- Product: laboratory oven with a flush, removable lid over its electrics.
- Job: hold the rear of that lid up, and take its two M4 screws from above without a loose nut.
- Datum: middle of the housing's rear wall, inner face, at the height of the lid's top. Forward and down are positive.
- The lid's two dimples come down to 3 mm below the datum, at 125 either side of the middle and 32 forward. Each has a flat underside of 9 mm. The screws reach 9.5 down.
- The rear wall is 1 mm steel. Its vent slots begin 33.5 down and must stay open.
- Load: a hand leaning on the lid's rear edge, 100 N over both screws.
- Room: 60 forward, 190 either side.
- Dry indoor air, below 60 °C.
- Quantity: 2,000 a year.

Two screw points, 250 mm apart and at one height, are best kept in line by a single piece. So this is one angle, 280 long, in 1.5 mm DC01: laser cut, bent once, spot welded to the rear wall and coated with it.

The upright leg is 22 high. It starts 3 below the lid's top and ends at 25, which leaves 8.5 mm above the vents. The level leg runs 42 forward, 10 past the screws, and the dimples rest straight on it.

Each screw brings 50 N, 15 from an end of the rail. On its way to the wall that spreads over about 47 mm of the bend: 15 to the end, and 32 to the other side. As a shelf fixed at the wall, a rail in 1 mm sheet like the wall's would see 50 N x 32 mm / (47 x 1² / 6) = 204 MPa, and this steel can bend for good from 140: the stress would be 46% over. So the rail's sheet is 1.5 mm. That gives 50 N x 32 mm / (47 x 1.5² / 6) = 91 MPa, and the nuts end 6.5 below the lid's top, within the screws' reach.

Even 1.5 mm sheet is too thin for an M4 thread: it holds only two turns. Each screw gets a 5.4 mm hole for a press-in nut on the underside, which the screw pulls tighter into the sheet.

CAD program (build123d, mm):

```python
"""Lid rail. An angle on the housing's rear wall that takes the lid's screws. Origin: middle of its heel, 3 below the brief's datum; forward is -Y, down is -Z"""

from build123d import *

DEPTH = 395
SHEET = 1  # the housing's rear wall
LID_RAIL_T = 1.5  # in 1 mm, a hand on the lid would bend the rail for good
CLINCH = {3: (4.2, 6.3, 1.5), 4: (5.4, 7.9, 2), 6: (8.7, 11, 4)}  # hole, body, height
LID_SCREW_X = 125
LID_SCREW_Y = 362
LID_SCREWS = [(s * LID_SCREW_X, LID_SCREW_Y) for s in (-1, 1)]


def outline(points):
    """A face through corners (u, v), or (u, v, radius) where they are rounded."""
    corners = [p[:2] for p in points]
    if sum(a[0] * b[1] - a[1] * b[0] for a, b in zip(corners, corners[1:] + corners[:1])) < 0:
        corners.reverse()
    with BuildSketch() as face:
        Polygon(*corners, align=None)
        for u, v, radius in (p for p in points if len(p) == 3):
            fillet(face.vertices().sort_by_distance((u, v, 0))[0], radius)
    return face.sketch


def bent(points, t, r=None):
    """Section of a folded strip. The points run along one face, and the metal lies to their left; a third number is that bend's own radius."""
    path, insides = [Vector(p[:2]) for p in points], [p[2] if len(p) == 3 else r or t for p in points]
    ways = [(b - a).normalized() for a, b in zip(path, path[1:])]
    near, far = [], []
    for p, r, a, b in zip(path, insides, ways[:1] + ways, ways + ways[-1:]):
        q = p + Vector(-a.Y - b.Y, a.X + b.X) * (t / (1 + a.dot(b)))
        turn = a.cross(b).Z
        radii = ((), ()) if abs(turn) < 1e-9 else ((r + t,), (r,)) if turn > 0 else ((r,), (r + t,))
        near.append((p.X, p.Y, *radii[0]))
        far.append((q.X, q.Y, *radii[1]))
    return outline(near + far[::-1])


with BuildPart() as rail:
    reach = LID_SCREW_Y - DEPTH + SHEET
    extrude(Plane.YZ * bent([(0, -22), (0, 0), (reach - 10, 0)], LID_RAIL_T), LID_SCREW_X + 15, both=True)
    with Locations(*[(x, reach) for x, _ in LID_SCREWS]):
        Hole(CLINCH[4][0] / 2)

result = rail.part
```
